A user opens a small pump by pulling one loose part out with the fingertips; pushed in, it locks a swinging track. Datum: its axis, at the track's top face, mm.

- It drops through an eye in the track, 3.04 across and 7.9 deep, into a hole in the pump body, 3.02 across and 5.5 deep.
- Side load from the track: 12 N at most.
- A turning rotor passes 3.7 from the axis, up to 4.6 above the datum.
- A lid closes 9.6 above the datum and should keep the part from working out.
- Humid incubator, ethanol wipes, handled with gloves.
- 600 a year.

Fingers need something to pull, but the rotor runs only 3.7 from the axis. So the knob has two diameters. Its foot is 6 across, 0.7 clear of the rotor. The 7 mm head starts 5.5 up, which is 0.9 above the rotor's top. Between them a 3.5 waist lets fingertips reach under the head.

The whole knob is 8 high. The lid then stands 1.6 above it. The shank goes 4.5 into the body, so 2.9 stays engaged even if the pin rises to the lid.

The shank is 2.99 across, a sliding fit in both holes, with a 0.5 chamfer to find them. In shear, 12 N over 7 mm² is under 2 MPa, so fit and handling set the size. It is turned from 316 bar in one piece and passivated, as it is wiped and handled often.

CAD program (CadQuery, mm):

```python
"""Latch pin."""

import cadquery as cq

LEAD = 0.3  # chamfer on the knob's head and foot
BED_T = 7.9
LATCH_D, LATCH_TIP, KNOB_D, KNOB_H = 2.99, 0.5, 7, 8  # the shut cover stands 1.6 over the knob and keeps the pin in
KNOB_FOOT_D, KNOB_FOOT_H, WAIST_D, WAIST_H = 6, 1.5, 3.5, 4  # the knob's head stands above rotor and track, and the fingertips reach under it
DOWEL_IN = 4.5

pin = (
    cq.Workplane("XY")
    .circle(KNOB_FOOT_D / 2)
    .extrude(KNOB_FOOT_H)
    .faces("<Z")
    .edges()
    .chamfer(LEAD)
    .faces(">Z")
    .workplane()
    .circle(WAIST_D / 2)
    .extrude(WAIST_H)
    .faces(">Z")
    .workplane()
    .circle(KNOB_D / 2)
    .extrude(KNOB_H - KNOB_FOOT_H - WAIST_H)
    .faces(">Z")
    .edges()
    .chamfer(LEAD)
    .faces("<Z")
    .workplane()
    .circle(LATCH_D / 2)
    .extrude(BED_T + DOWEL_IN)
    .faces("<Z")
    .edges()
    .chamfer(LATCH_TIP)
)

result = pin
```
